Our flapping toy bird needs a horizontal tail to keep its nose steady. It should look like a parrot's spread tail and have at least 90 cm² of area. Its mass sits far behind the balance point, so every tenth of a gram counts.

Datum is the trim hinge, x aft. The tail may start at x = 5 and must end before x = 145; width is limited to 140 mm for handling. It lies on a plastic blade, 4 to 9 mm wide, that runs under it to x = 26. From the blade a tongue, 1.6 mm thick, stands up from x = 5 to 20. A vertical fin of 2 mm board has a tab 45 mm long, from x = 35 to 80, that must be held upright.

The edges will hit carpet, furniture and hands. We make 200,000 a year.

Foam board cut on a steel-rule die is the cheap, soft answer, and the print goes on beforehand.

The sheet is 1.2 mm thick. With about 102 cm² of area that is 12 cm³ of foam; a 2 mm sheet would be 20 cm³, all of it behind the balance point. The blade stiffens the root, where bending is greatest.

In plan the tail widens from 8 mm at the hinge to 124 mm across two rounded lobes, with a shallow notch between them. It ends near x = 131. The width lies far aft, where area has the longest lever on the nose. The outline's corners are rounded so they fold less easily.

Two slots do the locating. One, 1.6 x 15 mm and open at the front, slides over the tongue and sets the tail straight. The other, 2 x 45 mm, takes the fin's tab, so the fin stands upright while its glue dries.

The model, in CadQuery:

```python
"""Tail plane. X runs aft from the trim hinge; z = 0 is the underside, which lies 4.7 mm below the hinge."""

import cadquery as cq

FOAM_T, FOAM_CORNER_R = 2, 1
TAIL_T = 1.2
TAIL_EDGE = [(5, 4), (29, 22), (49, 37), (79, 53.5), (111, 62), (122, 60.5), (129, 55), (131, 44), (131.5, 30), (130.5, 18), (125, 10.5), (117, 4.7)]
FIN_TAB_FROM = 35
FIN_TAB_L = 45
KNUCKLE_W = 1.6
TONGUE_L = 15

left = [(x, -y) for x, y in TAIL_EDGE]
fin_slot = cq.Workplane("XY", origin=(FIN_TAB_FROM, 0, 0)).box(
    FIN_TAB_L, FOAM_T, TAIL_T, centered=(False, True, False)
)
tongue_slot = cq.Workplane("XY", origin=(TAIL_EDGE[0][0], 0, 0)).box(
    TONGUE_L, KNUCKLE_W, TAIL_T, centered=(False, True, False)
)
tail = (
    cq.Workplane("XY")
    .moveTo(*left[0])
    .spline(left[1:], includeCurrent=True)
    .lineTo(*TAIL_EDGE[-1])
    .spline(TAIL_EDGE[-2::-1], includeCurrent=True)
    .close()
    .extrude(TAIL_T)
    .edges("|Z")
    .fillet(2 * FOAM_CORNER_R)
    .cut(fin_slot)
    .cut(tongue_slot)
)

result = tail
```
